- Keeps a pool cleaner's wheel on its hollow stub axle, and comes out with a flat screwdriver when the wheel is serviced.
- Datum: inner face of the body wall, on the axle; distances outward, in mm.
- Stub bore: 6.6 at the datum, widening to 7.1 at its mouth, which is at 31.3. Behind the wall 8 is free.
- Bearing inner ring, standing still: outer face at 31.8, 19 across.
- Hubcap, turning at 12.5 rpm: hole 22 across, then a recess 32 across with its floor at 36.7 and its rim at 39.3. A notch in it, 7 wide, leads a blade down to the recess and meets it at 37.1.
- Outward pull from the wheel: up to 40 N.
- It must survive repeated removal. Pool water and sun.
- 80,000 a year.

A part that must snap in, hold and come out again asks for a springy plastic: acetal, moulded with the parting plane along the axis, so slot and barbs need no slides. It must be a UV-stabilised grade, since plain acetal chalks and turns brittle in the sun.

The 6.3 mm stem is split into two prongs about 10 mm long. Their barbs stand 0.5 mm past the bore's edge behind the wall. The flats leave corners on the barbs, and for these to pass the bore each prong must close by 0.64 mm. That strains the root by 1.5 × 2.15 × 0.64 / 10² = 2.1 percent, which acetal takes many times. The barbs' backs slope at 55 degrees, so a straight pull frees them. I estimate 50 N, to be tested, which leaves little over the 40 N load.

A collar 18 mm across stops 0.2 mm from the bearing's inner ring, and this is what holds the wheel. The head, 31 mm across, hides the hole and gives the blade an edge. It clears the turning hubcap by 0.3 mm below and 0.5 mm around. The blade couldn't get under a plain edge: the gap at the rim would be 0.4 mm, the notch ends level with the head's underside, and a common screwdriver's tip is about 0.8 mm thick. So the lower edge has a chamfer all round, 1 mm high, which leaves 1 mm above the notch's end. It runs 2 mm inward, because a lifting blade would easily slide off a slope of 45 degrees.

The part in build123d (millimetres):

```python
"""Wheel clip. z runs outward along the axle from the wheel's inner face, which is 6.3 outward of the brief's datum."""

import math
from build123d import *

HALF_WIDTH = 111
WHEEL_X = 113
WHEEL_BEARING_W = 24
WHEEL_LIP = 1.5
STUB_BORE = 6.6
CAP_TOP = 33
CLIP_D, CLIP_T = 31, 2.4
PRY_IN, PRY_UP = 2, 1  # the chamfer under the head's edge, which lets a screwdriver's blade in
PRONG_L, CLIP_BARB, CLIP_BACK = 10, 0.65, 55
PAD_T = 4.3


def corners(points):
    """A closed wire through points (Vector, radius); each corner with a radius is rounded."""
    ends = []
    for (before, _), (at, radius), (after, _) in zip(points[-1:] + points[:-1], points, points[1:] + points[:1]):
        a, b = (before - at).normalized(), (after - at).normalized()
        half = math.radians(a.get_angle(b)) / 2
        reach = radius / math.tan(half)
        ends.append((at + a * reach, at + (a + b).normalized() * radius * (1 / math.sin(half) - 1), at + b * reach) if radius else (at,))
    edges = []
    for end, following in zip(ends, ends[1:] + ends[:1]):
        if len(end) == 3:
            edges.append(Edge.make_three_point_arc(*end))
        edges.append(Edge.make_line(end[-1], following[0]))
    return Wire(edges)


def face(points):
    """A face on XY from points (u, v) or (u, v, corner radius)."""
    flat = Face(corners([(Vector(*p[:2]), p[2] if len(p) > 2 else 0) for p in points]))
    return flat if flat.normal_at().Z > 0 else -flat


def outline(*points):
    """Adds a polygon with rounded corners to the sketch."""
    add(face(points))


def span(u0, u1, v0, v1, radius=0):
    """The corners of a rectangle."""
    return (u0, v0, radius), (u1, v0, radius), (u1, v1, radius), (u0, v1, radius)


stem, catch = STUB_BORE / 2 - 0.15, HALF_WIDTH - PAD_T - WHEEL_X + 0.1
head, collar = CAP_TOP - CLIP_T, WHEEL_LIP + WHEEL_BEARING_W + 0.15
crest = catch - CLIP_BARB / math.tan(math.radians(CLIP_BACK))  # the barbs' sloped backs let go at about 50 N
with BuildPart() as clip:
    with BuildSketch(Plane.XZ):
        outline((0, catch - 4.5), (stem - 0.7, catch - 4.5), (stem + CLIP_BARB, crest - 0.6), (stem + CLIP_BARB, crest), (stem, catch), (stem, collar), (9, collar + 0.15), (9, collar + 1.7), (stem - 0.9, collar + 2.1),
                (stem - 0.9, head - 0.1), (CLIP_D / 2 - PRY_IN, head + 0.15), (CLIP_D / 2, head + 0.2 + PRY_UP), (CLIP_D / 2, CAP_TOP - 0.4, 0.8), (CLIP_D / 4, CAP_TOP + 0.15, 100), (0, CAP_TOP + 0.3))
    revolve(axis=Axis.Z)
    # the slot between the prongs, a window that cores the stem, and flats that let the barbs close
    with BuildSketch(Plane.XZ):
        outline((-1.4, catch - 6), (1.4, catch - 6), (1, catch + PRONG_L, 0.9), (-1, catch + PRONG_L, 0.9))
        outline(*span(-1, 1, catch + PRONG_L + 4, collar - 0.1, 0.9))
    extrude(amount=5, both=True, mode=Mode.SUBTRACT)
    with BuildSketch(Plane.YZ):
        outline(*span(2.2, 6, catch - 6, catch + 1))
        mirror(about=Plane.YZ)
    extrude(amount=5, both=True, mode=Mode.SUBTRACT)

result = clip.part
```
